Each end of a ball nut needs a seal that keeps grease in and chips out while a 32 × 5 right-hand screw turns through it at up to 1,200 rpm. Drag: 0.15 N m at most.

Take the seal's outer face as z = 0, with z running into the nut. It sits in a 38.4 mm recess whose floor is at z = 2, with a 0.8 mm corner radius. A 1.2 mm wire ring bears on the outer face at radii of 18.1 to 19.1 mm. The floor has a 2 mm hole, 1.5 mm deep, at radius 18.1 mm and 0°.

The screw's crest is 32 mm. Its groove is deepest at 0° at z = 0.35; each flank is an arc of 1.68 mm radius, centred 16.36 mm from the axis and 0.06 mm past the groove's middle. Before fitting, a smooth 29.3 mm tube takes the screw's place and needs a light grip.

Grease, oil, 60 °C. Yearly need: 24,000.

A round hole would leave the screw's groove open, so the lip follows the screw's cross-section. That calls for a soft moulded part: TPU of 80 Shore A, which stands up to grease and rubbing.

The lip is 0.7 mm thick, thin enough to bend aside, and presses about 0.2 mm on crest, flanks and root. It is dished up to 0.7 mm into the nut, and its outline turns with the helix as it sinks. The tongue in the groove reaches a radius of 14.53 mm, so it also grips the 29.3 mm tube by 0.12 mm.

The outline only fits in one phase, so a 1.8 mm peg enters the floor's hole and stops the seal from turning. It is 1.2 mm long, with a 0.4 mm lead-in. The rim is 2 mm thick to fill the space under the ring, and 38.8 mm across, 0.2 mm tight a side. A bevel clears the recess corner. The rim's bore and the peg are straight, so the mould needs no slides. Drag has to be measured.

The part in OpenSCAD (millimetres):

```openscad
// Wiper.

$fn = 192;

SCREW_D = 32;
LEAD = 5;
BALL_D = 3.175;
BALL_CIRCLE = 32.6;
ARCH_R = 1.68;  // each flank of the screw's groove, a gothic arch
CONTACT = 45;
BALL_PLAY = 0.005;  // between a ball and each flank of the groove
ARCH_OFFSET = ARCH_R - BALL_D / 2 - BALL_PLAY;
RECESS_D = 38.4;
RECESS_R = 0.8;
WIPER_T = 2;
RIM_BORE = 35.6;
RIM_GRIP = 0.2;  // the rim is this tight a side
LIP_T = 0.7;
LIP_GRIP = 0.2;  // the lip presses this far on the screw's crest, flanks and root
DISH_D = 35;
DISH_W = 3.5;
DISH_DEPTH = 0.8;
PEG_D = 1.8;
PEG_L = 1.2;
PEG_CIRCLE = 36.2;
PEG_LEAD_IN = 0.4;

function polar(r, angle) = r * [cos(angle), sin(angle)];

ARCH_CENTRE = [BALL_CIRCLE / 2, 0] - polar(ARCH_OFFSET, CONTACT);

// The lip's edge in the screw's groove, by the angle from the root; where the dish sinks it, it follows the helix on.
function lip_point(angle) =
    let (
        corner = LEAD * abs(angle) / 360 + LIP_T / 2,
        r = BALL_CIRCLE - ARCH_CENTRE.x - sqrt(pow(ARCH_R + LIP_GRIP, 2) - pow(corner - ARCH_CENTRE.y, 2)),
        sunk = DISH_DEPTH * (DISH_D / 2 - r) / DISH_W
    )
    polar(r, angle + 360 * sunk / LEAD);

// Centre of the circle through three points
function arc_centre(a, m, b) =
    let (
        u = a - m,
        v = b - m,
        p = (a * a - m * m) / 2,
        q = (b * b - m * m) / 2
    )
    [p * v.y - q * u.y, q * u.x - p * v.x] / (u.x * v.y - u.y * v.x);

// Counter-clockwise arc from a through m to b, without its ends
function arc_points(a, m, b, steps = 96) =
    let (
        c = arc_centre(a, m, b),
        start = atan2(a.y - c.y, a.x - c.x),
        end = atan2(b.y - c.y, b.x - c.x),
        sweep = end > start ? end - start : end - start + 360
    )
    [for (i = [1 : steps - 1]) c + polar(norm(a - c), start + sweep * i / steps)];

module lip_opening() {
    flanks = [for (angle = [-99 : 99]) lip_point(angle)];
    polygon(concat(
        flanks,
        arc_points(flanks[len(flanks) - 1], [LIP_GRIP - SCREW_D / 2, 0], flanks[0])
    ));
}

module peg() {
    top = WIPER_T + PEG_L;
    root = LIP_T / 2;  // sunk into the lip
    translate([PEG_CIRCLE / 2, 0, 0])
        rotate_extrude()
            polygon([
                [0, root], [PEG_D / 2, root], [PEG_D / 2, top - PEG_LEAD_IN],
                [PEG_D / 2 - PEG_LEAD_IN, top], [0, top]
            ]);
}

// Drawn as moulded; fitted, its rim is squeezed and its lip is bent aside
module wiper() {
    dish = DISH_D / 2;
    rim = RIM_BORE / 2;
    outer = RECESS_D / 2 + RIM_GRIP;

    difference() {
        // a rim, and a thin, dished lip
        rotate_extrude()
            polygon([
                [dish - DISH_W, DISH_DEPTH], [dish, 0], [outer, 0],
                [outer, WIPER_T - RECESS_R], [outer - RECESS_R, WIPER_T],
                [rim, WIPER_T], [rim, LIP_T], [dish, LIP_T],
                [dish - DISH_W, DISH_DEPTH + LIP_T]
            ]);
        translate([0, 0, -WIPER_T])
            linear_extrude(2 * WIPER_T)
                lip_opening();
    }
    peg();
}

wiper();
```
